At the foot of a desktop robot arm, a 25 × 37 × 7 mm ball bearing carries the turret; this fixed part fills its bore and holds the turning servo's horn. Take the bearing's top face as the datum. The horn is a disc 20 mm across and 2.5 mm thick, with four M3 threads on a 14 mm circle, and its lower face lies 1.4 mm below the datum. A 2 mm disc under the bearing clamps the inner ring, whose outside is 28.8 mm. Four M3 screws on a 12 mm square come up from the base, and a key must reach the horn's centre screw from below. The loads are 0.62 N·m of tipping and 1.08 N·m of twist. Yearly need: 1,500.

Everything here must share one axis, so the hub is turned, from 6061-T6, and its holes are then drilled and tapped in a jig.

The spigot is 25.01 mm across, a light press in the bearing. It is 6.8 mm long against the bearing's 7, so the disc below pulls on the inner ring before it touches the hub. A flange 28 mm across and 1.5 mm thick holds the ring from above and stays inside its 28.8 mm, clear of the moving parts.

A 20.1 mm pocket centres the horn and leaves 5.4 mm of metal beneath it. That gives the four base screws room for more than one and a half diameters of M3 thread. Four 3.2 mm holes between them let the horn's screws through, with 3 mm of metal to the nearest thread. A 6.5 mm hole in the middle admits the key.

The model, in CadQuery:

```python
"""Hub. Fills the turntable bearing and centres the base servo's horn; z = 0 is the flange's seat."""

import cadquery as cq

T = 2.0
CLEAR = {2: 2.2, 3: 3.2, 4: 4.4}
LEAD_IN = 0.3
B6805 = dict(bore=25, outside=37, width=7, inner=28.8, flange=0, lip=0, corner=0.3)
SPLINE_TOP = 12.4
HORN_D = 20
HORN_PCD = 14
HORN_WEB = 1.5
HORN_FACE = SPLINE_TOP + HORN_WEB
HORN_ACCESS_D = 6.5
POST_L = 10
LONG_SPACER_L = 5
PEDESTAL_H = 15.5
HUB_SCREWS = 12  # square pattern
HUB_FLANGE_D, HUB_FLANGE_T, HUB_SHORT, HUB_FIT = 28, 1.5, 0.2, 0.01  # a k5 seat, short so that the disc clamps the ring
HORN_PLAY = 0.1
RECESS = 1.2
HUB_DISC_Z = PEDESTAL_H + LONG_SPACER_L
BEARING_Z = HUB_DISC_Z + T
BEARING_TOP = BEARING_Z + B6805["width"]
FLOOR_Z = BEARING_TOP - RECESS
DECK = FLOOR_Z + T
SHELF_Z = DECK + POST_L
HORN_SHIM = 0.3  # chosen so that the base servo carries no weight
BASE_HORN_Z = SHELF_Z + T - HORN_FACE - HORN_SHIM

spigot = B6805["width"] - HUB_SHORT
hub = (
    cq.Workplane("XY")
    .circle((B6805["bore"] + HUB_FIT) / 2)
    .extrude(-spigot)
    .faces(">Z")
    .workplane()
    .circle(HUB_FLANGE_D / 2)
    .extrude(HUB_FLANGE_T)
    .faces(">Z")
    .workplane()
    .circle((HORN_D + HORN_PLAY) / 2)
    .cutBlind(BASE_HORN_Z - BEARING_TOP - HUB_FLANGE_T)
    .faces("<Z or >Z")
    .edges()
    .chamfer(LEAD_IN)
)
hub = (
    hub.faces(">Z")
    .workplane()
    .hole(HORN_ACCESS_D)
    .polarArray(HORN_PCD / 2, 0, 360, 4)
    .hole(CLEAR[3])
    .rarray(HUB_SCREWS, HUB_SCREWS, 2, 2)
    .hole(3)
)

result = hub
```
